The hub joins a suction pad to its ball joint and leads the vacuum in from the side. Load: 981 N straight up. 2,400 a year.

Datum is the hub's flat underside, on the pad's axis. Below it lies a 6 mm steel disc with four 6.6 mm holes on a 49 mm circle, for M6 x 16 screws from below. Midway between them are four 8 mm air holes at 24 mm radius. Rubber surrounds the hub with a 73 mm opening and rises 2 mm above the datum.

On top, a cap with an M36 x 1.5 spigot, 10 mm long, lands its 40 mm shoulder at 24 mm height. The ball's seat stands on a floor at 13 mm height. From the side comes a valve with a 7 mm long G1/8 thread, put in with thread sealant, and a 17 mm hexagon, which must clear the rubber.

Every joint below the floor must hold 85 kPa of vacuum. The sheets are oily.

Nearly everything here is round, so the hub is turned from 6061-T6 bar: light, quick to cut and strong enough for 981 N. It is 72 mm in diameter, to fit the rubber's opening, and 24 mm high.

The threaded pocket is 11 mm deep, so the cap lands on its shoulder before its spigot reaches the floor. The side port sits at 13 mm height, where the valve's hexagon clears the rubber by at least 1 mm. It is drilled 12 mm deep and meets a 6 mm duct rising from the underside at 24 mm radius, over one of the disc's air holes. Thread sealant closes the port's parallel thread, so the hub's round side needs no flat for a washer. The duct stays 2.7 mm clear of the pocket, so the ball joint needs no seal.

An O-ring of 61 x 2.5 mm seals the underside in a groove 1.9 mm deep, which squeezes it by a quarter. Vacuum pulls the ring inward, against the groove's 61 mm inner wall. The screw holes lie inside the ring and are blind, so they can't leak.

CAD program (CadQuery, mm):

```python
"""Hub."""

import cadquery as cq

M6 = (6, 1)
G18 = (9.728, 0.907)
CAP_THREAD = (36, 1.5)
EDGE = 0.5
RELIEF = 2.5
HUB_RELIEF_D = 36.5
HUB_D, HUB_Z, HUB_TOP = 72, 17, 41
POCKET_Z, PORT_Z, PORT_THREAD_L, DUCT_D, DUCT_R = 30, 30, 9, 6, 24
BOLT_CIRCLE = 49
BOLT_DEEP = 12
BOLT_DRILL_DEEP = 15
O_RING = 61
GROOVE_W = 3.3
GROOVE_DEEP = 1.9
HUB_H, POCKET_DEEP = HUB_TOP - HUB_Z, HUB_TOP - POCKET_Z
HUB_BOLTS = cq.Workplane("XY").polarArray(BOLT_CIRCLE / 2, 45, 360, 4)

hub = (
    cq.Workplane("XY")
    .circle(HUB_D / 2)
    .extrude(HUB_H)
    .edges("%CIRCLE")
    .chamfer(EDGE)
    .faces(">Z")
    .workplane(origin=(0, 0, HUB_H))
    .hole(CAP_THREAD[0], POCKET_DEEP)
)
hub = hub.cut(
    cq.Workplane("XY", origin=(0, 0, HUB_H - POCKET_DEEP)).circle(HUB_RELIEF_D / 2).extrude(RELIEF)
)

# O-ring groove
hub = hub.cut(
    cq.Workplane("XY").circle(O_RING / 2 + GROOVE_W).circle(O_RING / 2).extrude(GROOVE_DEEP)
)

hub = hub.cut(HUB_BOLTS.circle(M6[0] / 2).extrude(BOLT_DEEP))
hub = hub.cut(HUB_BOLTS.circle((M6[0] - M6[1]) / 2).extrude(BOLT_DRILL_DEEP))

hub = hub.cut(
    cq.Workplane("XY").center(DUCT_R, 0).circle(DUCT_D / 2).extrude(PORT_Z - HUB_Z)
)

# G1/8 port
hub = hub.cut(
    cq.Workplane("YZ", origin=(HUB_D / 2, 0, PORT_Z - HUB_Z))
    .circle(G18[0] / 2)
    .extrude(-PORT_THREAD_L)
)

result = hub
```
